Design the stationary conductor that joins two contact tips to a solenoid coil in a breaker pole, at 35 A. Heights are from the tips' backs, depths from the coil's vertical axis, and sideways positions from the pole's mid-plane. The tips hang underneath, 14 mm behind the axis: one 6 mm wide and 4 mm deep at 4 mm left, one 4 x 4 mm at 7.5 mm right, each pressed upward with about 4 N. The coil's 2.5 mm wire ends in a lead that runs from 4 to 11 mm left, 13.85 mm up, with its rear flank 7.35 mm behind the axis. A steel arc runner is brazed on above the tips. The solenoid's yoke ends 6.9 mm behind the axis, and the housing walls stand 11.7 mm to each side. We need 180,000 a year.

Two tips below and a coil lead in front call for an L: a flat leg over the tips and an upright against the lead. One bend in 1.5 mm copper strip makes it, cropped to length and bent with an inside radius of 1.5 mm.

The strip is 23.2 mm wide, almost from wall to wall. That covers both tips and the lead without a shaped outline, and lets the housing hold the piece by its edges. The section of 34.8 mm² carries 35 A at 1 A/mm².

The flat leg ends flush with the tips' rear edges, 16 mm behind the axis. The upright's front face stands at 7.35 mm, where it meets the lead and clears the yoke by 0.45 mm. It rises to 15 mm, past the lead's centre, for the braze. The copper is left bare for brazing.

The model, in CadQuery:

```python
"""Fixed contact.

The tips' backs lie at z = 60 and the coil's axis at y = 12.3, with y running to the rear; x = 0 is the pole's mid-plane.
"""

import cadquery as cq

PLAY = 0.1
INNER = 11.7
EDGE = INNER - PLAY
COIL_Y = 12.3
COIL_WIRE = 2.5
COIL_R = 6.1
STRIP = 1.5
LOAD_Y = COIL_Y + COIL_R + (COIL_WIRE + STRIP) / 2
TIP_Y = 26.3
TIP_Z = 60
MAIN_TIP = (6, 4, 1.7)

thickness = STRIP
bend = 1  # inside radius of the bend, in thicknesses

end_y = TIP_Y + MAIN_TIP[1] / 2
top_z = 75
outer = (LOAD_Y - thickness / 2, TIP_Z)
inner = (LOAD_Y + thickness / 2, TIP_Z + thickness)

result = (
    cq.Workplane("YZ")
    .polyline([
        (end_y, TIP_Z),
        outer,
        (outer[0], top_z),
        (inner[0], top_z),
        inner,
        (end_y, inner[1]),
    ])
    .close()
    .extrude(EDGE, both=True)
    .edges(cq.selectors.NearestToPointSelector((0, *inner)))
    .fillet(bend * thickness)
    .edges(cq.selectors.NearestToPointSelector((0, *outer)))
    .fillet((bend + 1) * thickness)
)
```
